- Floor of an 11.3 kg indoor desktop machine; 1,500 a year.
- Datum: table, under the front face's middle; x right, y back, z up. Top face z 10; room x ±107.2, y 6 to 319.2, above z 7.8.
- Feet, M3 screws: (±94; 14, 293). Front posts, M3 nuts: (±94; 14, 36); they fill both front corners to y 44.
- Cage walls: tabs 10 × 1 at (−60.6; 25, 90) and (86.6; 25, 300); 3.3 holes at (−68.6; 112, 205, 298) and (94.6; 60, 165, 270).
- Rear wall: 3.3 holes (−9, 35; 310.7).
- Drawer guides: 3.3 holes (−43, 69; 27, 277); M4 stop screws (−43, 69; 152), 15 N sideways each.
- Lift frame: M3 nuts (−76; 41, 86); 8 mm screw heads (−76; 19, 63).
- Catch: 3.4 holes (−2; 66, 75). Sensor: 3.2 holes (18.5, 37.5; 22).

Nearly everything here is a hole at a given place, so the base is one laser-cut sheet of 1 mm DC01. It is folded, then zinc-plated and passivated black.

- **Stiffness:** a 15 mm lip stands up along each side. The lips start at y 50, behind the posts, and end at y 301.
- **Width:** 213.4 mm over the lips leaves 0.5 mm to the cover on each side.
- **Wall slots:** 1.2 × 10.2 mm for tabs of 1 × 10, so the walls stand in place before they are riveted.
- **Threads:** 1 mm of sheet holds no useful thread. The rear feet, catch and sensor get 4.2 mm holes for self-clinching M3 nuts. The front feet screw through into the posts' nuts.
- **Lift:** two 10 mm holes clear the 8 mm screw heads under the rods, so the lift frame lies flat on the floor.

The model, in CadQuery:

```python
"""Base."""

import cadquery as cq

WIDTH = 216
DEPTH = 320
PLATE_T = 6
BAY_X = 13
SLOT_X = -76
POST_X = 94
COVER_T = 0.8
COVER_PLAY = 0.5
SHEET = 1
FLOOR_Z = 9
FLOOR = FLOOR_Z + SHEET
INNER_X = WIDTH / 2 - COVER_T - COVER_PLAY  # outside of the chassis, under the cover
REAR_Y = DEPTH - COVER_T - SHEET  # inside of the rear wall
FLANGE = 15
FOOT_Y = (14, 293)
POST_TAB = 44
POST_TAB_Y = (FOOT_Y[0], 36)
M3_CLEAR = 3.4
M4_CLEAR = 4.5
RIVET_HOLE = 3.3
CLINCH = {3: (4.2, 6.3, 1.5), 4: (5.4, 7.9, 2), 5: (6.4, 8.7, 2)}  # shank, body, height
CLINCH_HOLE = CLINCH[3][0]
CAGE = 73.1  # half the room between the walls
WALL_FLOOR_RIVETS = {-1: (112, 205, 298), 1: (60, 165, 270)}
REAR_FLOOR_RIVETS = (-22, 22)
RIVET_IN = 8.5  # rivet line, from the back of a flange
WALL_TABS = {-1: (25, 90), 1: (25, 300)}
TAB_L = 10
TAB_PLAY = 0.2
BELT_Y = 41
ROD_Y = (19, 63)
LIFT_FLOOR_SCREWS = (BELT_Y, 86)
GATE_SCREWS = 19
PICKER_Y = -66
RUNNER_TRAVEL, DRAWER_TRAVEL = 159, 120
BIN_Y = PICKER_Y + RUNNER_TRAVEL + DRAWER_TRAVEL
TAIL_Y = 100
TIE_Y = BIN_Y + TAIL_Y
GUIDE_Y = TIE_Y - RUNNER_TRAVEL - 2  # the middle of the guides, where the stop screws stand
GUIDE_RIVET_X = 56
GUIDE_RIVETS = 125
CATCH_X = -15
CATCH_Y = 22
CATCH_SCREWS = (66, 75)
SENSOR_X = 15
SIDES = (-1, 1)


def block(x0, x1, y0, y1, z0, z1):
    """A box between three pairs of limits."""
    return cq.Workplane("XY", origin=(x0, y0, z0)).box(x1 - x0, y1 - y0, z1 - z0, centered=False)


GUIDE_RIVET_SPOTS = [(BAY_X + s * GUIDE_RIVET_X, GUIDE_Y + k * GUIDE_RIVETS) for s in SIDES for k in SIDES]
FLOOR_RIVET_SPOTS = {s: [(BAY_X + s * (CAGE + RIVET_IN), y) for y in WALL_FLOOR_RIVETS[s]] for s in SIDES}
WALL_X = {s: BAY_X + s * (CAGE + SHEET / 2) for s in SIDES}
REAR_FLOOR_SPOTS = [(BAY_X + x, REAR_Y + SHEET - RIVET_IN) for x in REAR_FLOOR_RIVETS]
CATCH_SPOTS = [(BAY_X + CATCH_X, y) for y in CATCH_SCREWS]
SENSOR_SPOTS = [(BAY_X + SENSOR_X + s * GATE_SCREWS / 2, CATCH_Y) for s in SIDES]
STOP_SPOTS = [(BAY_X + s * GUIDE_RIVET_X, GUIDE_Y) for s in SIDES]
LIFT_FLOOR_SPOTS = [(SLOT_X, y) for y in LIFT_FLOOR_SCREWS]

# floor with a flange folded up along each side
y0, y1 = POST_TAB + 6, REAR_Y - FLANGE - 2
inside_x = INNER_X - SHEET
channel = block(-INNER_X, INNER_X, y0, y1, FLOOR_Z, FLOOR_Z + FLANGE).edges("|Y and <Z").fillet(2 * SHEET)
room = block(-inside_x, inside_x, y0 - 1, y1 + 1, FLOOR, FLOOR + FLANGE).edges("|Y and <Z").fillet(SHEET)
plate = block(2 * SHEET - INNER_X, INNER_X - 2 * SHEET, PLATE_T, REAR_Y + SHEET, FLOOR_Z, FLOOR)

base = (
    plate.union(channel.cut(room))
    .copyWorkplane(cq.Workplane("XY", origin=(0, 0, FLOOR)))
    .pushPoints([(WALL_X[s], y) for s in SIDES for y in WALL_TABS[s]])
    .rect(SHEET + TAB_PLAY, TAB_L + TAB_PLAY)
    .cutBlind(-SHEET)
    .pushPoints(GUIDE_RIVET_SPOTS + FLOOR_RIVET_SPOTS[-1] + FLOOR_RIVET_SPOTS[1] + REAR_FLOOR_SPOTS)
    .hole(RIVET_HOLE)
    .pushPoints([(s * POST_X, y) for s in SIDES for y in POST_TAB_Y] + LIFT_FLOOR_SPOTS)
    .hole(M3_CLEAR)
    .pushPoints([(s * POST_X, FOOT_Y[1]) for s in SIDES] + CATCH_SPOTS + SENSOR_SPOTS)
    .hole(CLINCH_HOLE)
    .pushPoints(STOP_SPOTS)
    .hole(M4_CLEAR)
    .pushPoints([(SLOT_X, y) for y in ROD_Y])
    .hole(10)  # room for the heads of the rod screws
)

result = base
```
